Under the aft hatch of a survey boat is a tray of 12 V switches with live studs facing up. Once the leads are on, something has to cover those studs, so that a dropped tool or a wet hand can't bridge them. The operator must still reach the controls and see whether a lead has come loose.

Take the middle of the switch group as datum. Four M4 standoffs, 50 mm high, are at X ±42, Y ±109 mm. The studs end at 44 mm. The isolator's neck is 22 mm across, at X −3, Y −42. Three necks of 12 mm are at (21, 78), (−31, 30) and (−1, −100). Every neck has a shoulder at 50 mm, 4 mm wider than itself. The tray ends at X 51 and Y ±120, and pillars begin at X −67. Twenty a year.

The cover has to insulate and be seen through, so it is a flat sheet of clear polycarbonate, which won't shatter when a spanner falls on it. Flat also means routed and drilled from stock sheet, with no mould. A laser would char and yellow the edges of polycarbonate.

It measures 98 × 232 mm with 6 mm corners. That covers every stud of the group, stays 2 mm inside the tray's end and 18 mm from the pillars. At 2 mm thick it would sag over a span of 218 mm if only the corners held it, but the shoulders of the four necks support it from below. It lies 6 mm above the studs.

The isolator's hole is 23.5 mm and the other three are 13.5 mm. That is 1.5 mm over the necks, enough for switches mounted slightly off, yet smaller than the shoulders, so no gap opens down to the studs. Four 4.5 mm holes take M4 screws into the standoffs, and the panel lifts off when a lead needs work.

CAD program (CadQuery, mm):

```python
"""Switch panel. A clear sheet that goes over the studs once their leads are landed; the isolator's key, the breakers' buttons and the fuse's cap stand through it.
X counts from the middle of the tray, so the middle of the switch group lies at X 149; Z counts up from the sheet's underside."""

import cadquery as cq

PANEL_X = 149
PANEL_L = 98
PANEL_W = 232
PANEL_T = 2
PANEL_SCREWS = [(x, y) for x in (-42, 42) for y in (-109, 109)]
ISOLATOR_AT = (146, -42)
BREAKERS_AT = [(170, 78), (118, 30)]
FUSE_AT = (148, -100)
ISOLATOR_NECK, BUTTON_NECK = 22, 12  # they pass through the panel
CLEAR = {3: 3.4, 4: 4.5, 5: 5.5, 6: 6.6, 8: 9}


def shifted(points, by):
    return [(x + by[0], y + by[1]) for x, y in points]


def panel_screws():
    return shifted(PANEL_SCREWS, (PANEL_X, 0))


panel = (
    cq.Workplane("XY")
    .center(PANEL_X, 0)
    .rect(PANEL_L, PANEL_W)
    .extrude(PANEL_T)
    .edges("|Z")
    .fillet(6)
)
for d, places in ((CLEAR[4], panel_screws()), (ISOLATOR_NECK + 1.5, [ISOLATOR_AT]), (BUTTON_NECK + 1.5, [*BREAKERS_AT, FUSE_AT])):
    panel = panel.cut(cq.Workplane("XY").pushPoints(places).circle(d / 2).extrude(PANEL_T))

result = panel
```
